In the wheel drive of a small indoor robot, a gearhead shaft must turn a separate wheel axle that has its own bearings. The two are in line, and the joint must pass torque without loading the gearhead sideways. Take the end of the gearhead shaft as zero. The shaft is 10 mm in diameter and comes from behind; the axle's tail starts at +1 mm, is 9.8 mm in diameter and meets a shoulder at +17. Both have seats for 3 × 3 × 12 mm parallel keys, with their floors 3.2 mm from the axis, centred at −8 and +9. The end of the gearhead's pilot is at −18.5, and the housing round the joint has a 21 mm bore. Torque is 3.8 N m rated and 7.6 peak, in both directions. It runs dry and enclosed. Yearly need: 400.

A bought jaw coupling carries the torque and spares the gearhead. It has two steel hubs, bored and keyed to order, and between them an elastic spider rated for 5 N m and 10 at peak.

A plain keyed sleeve would be simpler, but it misses the brief. If it fits both shafts closely, any misalignment presses on the gearhead's bearings. If it is slack on the axle's 9.8 mm tail, the torque itself does. The axle has one key, so only the gearhead shaft holds the sleeve against that key's push: 3,800 / 5 = 760 N at rated torque and up to 1,520 N at peak, relieved only once the shafts have bent through the 0.1 mm of slack on that side.

In the jaw coupling each hub fits its shaft closely, so its own bore answers its key's push. The two jaws of each hub push on opposite sides, so their forces cancel and only torque passes. The spider takes up a small misalignment with little side force. Both hubs are alike, with a 10 mm bore and a keyway 3 mm wide and 1.4 deep.

The spider needs 10 mm between the shafts. The gearmotor's designer is therefore asked to have the gearhead shaft cut back by 5 mm, to −5. The axle's designer is asked to shorten the tail by 4 mm, so that it starts at +5, and to turn it to 10 mm instead of 9.8 for the close fit. The keys are cut flush with the shafts' ends, to 9 mm on the gearhead and 10 on the axle.

At 7.6 N m a key pushes with 7,600 / 5 = 1,520 N. The shorter key bears on 7.5 × 1.2 mm, so 169 MPa, which steel hubs carry.

Each hub is 10 mm long and sits flush with its shaft's end. An M3 × 3 mm set screw, locked with threadlocker, holds it there and bears on the key. Both screws are tightened before the drive goes together, because the housing then covers them; the jaws slide into mesh inside it.

The outside is 20 mm, which turns freely in the 21 mm housing and leaves 3.6 mm of wall over the keyway. At 30 mm long it covers both keys and keeps 5.5 mm of end clearance in all.

CAD program (build123d, mm):

```python
"""Jaw coupling: two hubs and their spider. z = 0 is its gearhead end, which sits at -15 mm on the brief's scale; z points to the axle."""

from build123d import *

UP = (Align.CENTER, Align.CENTER, Align.MIN)
MOTOR_SHAFT = 10
COUPLING_D = 20
COUPLING_L = 30
HUB_L = 10
JAW_D, JAW_L = 19, 9
SPIDER_L, SPIDER_CORE, SPIDER_HOLE, SPIDER_ARM = 8, 11, 7, 4
SET_SCREW_DRILL = 2.5  # for M3, over the key
SMALL_KEY = (3, 12, 1.8, 1.4)


def sleeve(outside, bore, length):
    with BuildPart() as tube:
        Cylinder(outside / 2, length, align=UP)
        Cylinder(bore / 2, length, align=UP, mode=Mode.SUBTRACT)
        chamfer(tube.edges().filter_by(GeomType.CIRCLE), 0.3)
    return tube.part


def keyway(key, bore, low, high):
    return Solid.make_box(bore / 2 + key[3], key[0], high - low, Plane((0, -key[0] / 2, low)))


with BuildPart() as hub:  # its jaws stand at 45 degrees to the keyway, so that the same hub, turned over, meshes with it
    add(sleeve(COUPLING_D, MOTOR_SHAFT, HUB_L))
    with BuildSketch(Plane.XY.offset(HUB_L)):  # two jaws, in opposite quarters
        Circle(JAW_D / 2)
        Circle(SPIDER_CORE / 2, mode=Mode.SUBTRACT)
        with Locations((SPIDER_ARM / 2, -SPIDER_ARM / 2)):
            Rectangle(COUPLING_D, COUPLING_D, align=(Align.MAX, Align.MIN), mode=Mode.SUBTRACT)
        with Locations((-SPIDER_ARM / 2, SPIDER_ARM / 2)):
            Rectangle(COUPLING_D, COUPLING_D, align=(Align.MIN, Align.MAX), mode=Mode.SUBTRACT)
    extrude(amount=JAW_L)
    add(keyway(SMALL_KEY, MOTOR_SHAFT, 0, HUB_L), mode=Mode.SUBTRACT)
    add(Solid.make_cylinder(SET_SCREW_DRILL / 2, COUPLING_D, Plane((0, 0, HUB_L / 2), z_dir=(1, 0, 0))), mode=Mode.SUBTRACT)

with BuildPart() as spider:  # an arm between each two jaws
    with BuildSketch():
        Circle(SPIDER_CORE / 2)
        Rectangle(JAW_D, SPIDER_ARM)
        Rectangle(SPIDER_ARM, JAW_D)
        Circle(SPIDER_HOLE / 2, mode=Mode.SUBTRACT)
    extrude(amount=SPIDER_L)

with BuildPart() as coupling:  # drawn as mated, in one solid; the real hubs and spider come apart
    add(hub.part)
    add(Pos(0, 0, (COUPLING_L - SPIDER_L) / 2) * spider.part)
    add(Location((0, 0, COUPLING_L), (180, 0, 0)) * hub.part)

result = coupling.part
```
